- Job: keep a small gearmotor down in its saddles through falls from 750 mm, and keep hair out of its open gears from above. The motor weighs 10 g. Screws in its face take the torque.
- Datum: motor axis at the gearbox face, heights from the motor's flat top; x towards the can's tail, y to the left when looking that way, in mm.
- Motor: 12 wide and 10 high, gearbox to x 9, can to x 24. The can's sides are round, 12 in diameter. Two terminals at y ±3.5 stick out 2 more, with wires rising from them.
- Saddles, 12.3 wide inside: x 0 to 6.9 and x 19.9 to 22.9, tops 2.6 below datum.
- Posts level with the motor's top, for 2 mm tapping screws: (2.6, 9.2) and (28.5, -5.1).
- Foam pad, 8 x 6 x 1, on the can at x 13.4.
- Room: a circuit board 4.4 above; an end wall at y -7.7.
- 600 a year.

Only 4.4 mm is free above the motor, and a screw head takes 1.66 of it. The plate is therefore 2.2 mm thick, which leaves about 0.5 mm under the board. It is printed solid in ABS on its back, with the skirts upward, so it needs no support.

The plate runs over the gearbox and the can, and so roofs the gears. Its underside is only nominally level with the motor's top, since printed heights vary, so the foam pad does the pressing. It sits in a pocket 0.7 mm deep and is squeezed by 0.3 mm, or 30%.

Two skirts 3 mm deep reach down beside the can between the saddles, 12.3 mm apart, and stiffen the plate where the pocket thins it. They clear the can's round sides by about 0.6 mm; the saddles, with 0.15 mm a side, steady it sideways. One screw sits in a lug beside the gearbox. The other is at the end of a narrow arm that passes beside the terminals, so the wires can rise freely.

The model, in CadQuery:

```python
"""Motor clamp, drawn in the robot's coordinates: the brief's datum lies at (17.9, 22.5, 0), and its x and y run towards -x and -y here."""

import cadquery as cq

WALL = 1.6
RIB = 1.2
FIT = 0.2
LEAD_IN = 0.3
BOSS_D = 4.4
CLEAR_D = 2.3
BODY_W = 39
LIP_T = 1
INNER_X = BODY_W / 2 - WALL
WHEELBASE = 45
AXLE_Y = WHEELBASE / 2
MOTOR_W = 12
GEARBOX_L = 9
CAN_L = 15
MOTOR_PLAY = 0.3
CLAMP_SCREWS = [(15.3, 13.3), (-10.6, 27.6)]
CLAMP_T, SKIRT_X, SKIRT_H = 2.2, (0, 9), 3
CUSHION_L = 8
CUSHION_W = 6
CUSHION_SEAT = 0.7
CUSHION_X = 4.5
MOTOR_END = INNER_X - GEARBOX_L - CAN_L


def about(middle, size):
    return middle - size / 2, middle + size / 2


def block(x, y, z):
    """A box between three pairs of coordinates."""
    size = [abs(b - a) for a, b in (x, y, z)]
    middle = tuple(sum(pair) / 2 for pair in (x, y, z))
    return cq.Workplane("XY").box(*size).translate(middle)


def make_motor_clamp():
    """Roofs the motor's open gears, and holds it down through a foam pad that is squeezed 30%."""
    width = MOTOR_W + MOTOR_PLAY + 2 * RIB
    (near_x, near_y), (far_x, far_y) = CLAMP_SCREWS
    plate_z = (0, CLAMP_T)
    bosses = cq.Workplane("XY").pushPoints(CLAMP_SCREWS).circle(BOSS_D / 2).extrude(CLAMP_T)
    holes = cq.Workplane("XY").pushPoints(CLAMP_SCREWS).circle(CLEAR_D / 2).extrude(CLAMP_T)
    inner_edges = cq.selectors.BoxSelector(
        (SKIRT_X[0], AXLE_Y - (width - RIB) / 2, -SKIRT_H - 0.1),
        (SKIRT_X[1], AXLE_Y + (width - RIB) / 2, -SKIRT_H + 0.1),
    )
    return (
        block((MOTOR_END, near_x + BOSS_D / 2), about(AXLE_Y, width), plate_z)
        .union(block(about(near_x, BOSS_D), (near_y, near_y + BOSS_D), plate_z))
        .union(block((far_x, MOTOR_END), (far_y - LIP_T / 2, AXLE_Y + width / 2), plate_z))
        .union(bosses)
        .cut(holes)
        .union(block(SKIRT_X, about(AXLE_Y, width), (-SKIRT_H, 0)))
        .cut(block(SKIRT_X, about(AXLE_Y, MOTOR_W + MOTOR_PLAY), (-SKIRT_H, 0)))
        .cut(block(about(CUSHION_X, CUSHION_L + 2 * FIT), about(AXLE_Y, CUSHION_W + 2 * FIT), (0, CUSHION_SEAT)))
        .edges("|X")
        .edges(inner_edges)
        .chamfer(LEAD_IN)
    )


result = make_motor_clamp()
```
